- Lets the light of a 1,400 lm LED out of its housing at 100 m depth.
- Datum: the housing's window seat, z = 0, z toward the sea.
- Housing bore: 21.1 mm across. The seat is a flat land inward to a diameter of 17 mm.
- Seal: an O-ring of 1.5 mm cord lies in the bore's wall from z = 0.8 to 2.8; its groove is 23.3 mm across.
- A clamp ring with an 18 mm opening ends at z = 4.3. It must not press on the window, only keep it in.
- Pressure: 1.0 MPa on the outer face, dry air behind.
- Pushed in by hand past the O-ring.
- 6,000 a year; scratches and knocks from sand and stones.

The seal grips the window's edge, so the edge matters as much as the clear faces. A polished injection mould gives both at once, whereas glass would need its edge ground. Clear polycarbonate also survives the knocks.

The disc is 21 mm across and 4 mm thick. Over the 17 mm opening the sea bends it to about 1.2 x 1.0 x (8.5/4)² = 5.4 MPa, roughly a tenth of what polycarbonate yields at. Its front stays 0.3 mm behind the clamp ring, so the ring never loads it.

At the O-ring the gap to the groove's floor is 1.18 mm, which squeezes the 1.5 mm cord by 22%. The inner edge is bevelled by about 0.5 mm so that it slides past the cord without cutting it. From there the side widens by 0.04 mm toward the front, which is its draft. The mould is fed at the front edge, away from the sealing band.

The model, in build123d:

```python
"""Lamp window. The housing's window seat, z = 0 in the brief, lies at z = 163 here; z runs toward the sea in both."""

from build123d import *

LAMP_SEAT = 163
LAMP_WINDOW_D = 21
LAMP_WINDOW_T = 4
profile = [(0, LAMP_SEAT), (LAMP_WINDOW_D / 2 - 0.5, LAMP_SEAT), (LAMP_WINDOW_D / 2 - 0.04, LAMP_SEAT + 0.6), (LAMP_WINDOW_D / 2, LAMP_SEAT + LAMP_WINDOW_T), (0, LAMP_SEAT + LAMP_WINDOW_T)]

with BuildPart() as part:
    with BuildSketch(Plane.XZ):
        with BuildLine():
            Polyline(*profile, close=True)
        make_face()
    revolve(axis=Axis.Z)

result = part.part
```
